In an engraver's head, a lead nut lifts and lowers a slide through a spring-loaded link. Design the post that carries the nut. Datum: the underside of the slide's ear, up positive.

- The post passes through the ear's 18.5 mm bore, 27.5 mm long, and slides in it by 6 mm.
- Below the ear, a 24 mm thick plate with an M10 thread is fixed to it and keeps it from turning.
- The nut enters from the top: M16 × 1, 20 mm long, locked by a small screw from the side.
- The 9.5 mm lead screw reaches up to 61 mm below the post's top.
- A knob with an M20 × 1 thread, 12 mm long, works on the post. At its highest the thread's top is at 60 mm; from there it goes down 13.5 mm. It must not come off upward.
- The post's top stops against a housing, at 65 mm.

Thrust: 650 N at worst. 60 a year.

All the features but the lock screw's cross hole share one axis, so this is a lathe part. Stainless 303 turns well and needs no coating where it slides in the ear.

From below: an M10 stud, 15 mm long, for the plate; an 18 mm shank through the ear; an M20 × 1 thread from 34 to 58 mm; and a 24 mm collar that ends at 65 mm. The shank is thinner than the knob's thread, so the knob slips on from below, and the collar stops it at the top. The thread reaches far enough down for all 13.5 mm.

The nut's thread is cut into the top. Its M3 lock screw goes through the collar, where the wall is 4 mm thick. Below the nut a 10.5 mm bore takes the screw's end and leaves 1 mm below it when the post is right up.

The weakest section is the stud's 7.8 mm neck: 650 / 47.8 = 14 MPa, far below what the steel bears.

CAD program (CadQuery, mm):

```python
"""Float post. The knob goes on from below, and the collar ends its way up. The underside of the ear is at z = 58 (EAR_Z)."""

import cadquery as cq

Z_RANGE = (-2, 38)
Z_SCREW_D = 9.5
Z_SCREW_END_Z = 100
BOX_Z = (161, 194)
EAR_Z = 58
POST_D, POST_SHANK, POST_TOP_Z, POST_THREAD_Z = 20, 18, BOX_Z[0] - Z_RANGE[1], 92
POST_STUD, POST_STUD_L, POST_COLLAR_D, POST_COLLAR_Z, POST_RELIEF, POST_NECK = 10, 15, 24, 118, 2, 18.6
Z_NUT_D = 16
Z_NUT_L = 20
Z_NUT_LOCK_Z = (POST_COLLAR_Z + POST_TOP_Z) / 2


def turned(*profile):
    """A body of revolution about z through (diameter, z)."""
    points = [(d / 2, z) for d, z in profile]
    return cq.Workplane("XZ").polyline(points).close().revolve(360, (0, 0, 0), (0, 1, 0))


stud_end, relief = EAR_Z - POST_STUD_L, POST_COLLAR_Z - POST_RELIEF
post = turned((0, stud_end), (POST_STUD - 2, stud_end), (POST_STUD, stud_end + 1), (POST_STUD, EAR_Z - 3), (POST_STUD - 2.2, EAR_Z - 3),
              (POST_STUD - 2.2, EAR_Z), (POST_SHANK, EAR_Z), (POST_SHANK, POST_THREAD_Z), (POST_D, POST_THREAD_Z + 1), (POST_D, relief), (POST_NECK, relief),
              (POST_NECK, POST_COLLAR_Z), (POST_COLLAR_D, POST_COLLAR_Z), (POST_COLLAR_D, POST_TOP_Z), (0, POST_TOP_Z))

top = cq.Workplane("XY", origin=(0, 0, POST_TOP_Z))
post = (
    post
    .cut(top.circle(Z_NUT_D / 2).extrude(-(Z_NUT_L + 2)))  # M16 x 1 for the nut
    .cut(top.circle((Z_NUT_D - 1) / 2).extrude(-(Z_NUT_L + 5)))
    .cut(top.circle((Z_SCREW_D + 1) / 2).extrude(-(POST_TOP_Z - Z_SCREW_END_Z + Z_RANGE[1] + 1)))
)
lock = cq.Workplane("YZ", origin=(POST_COLLAR_D / 2, 0, Z_NUT_LOCK_Z)).circle(3 / 2).extrude(-POST_COLLAR_D / 2)  # M3

result = post.cut(lock)
```
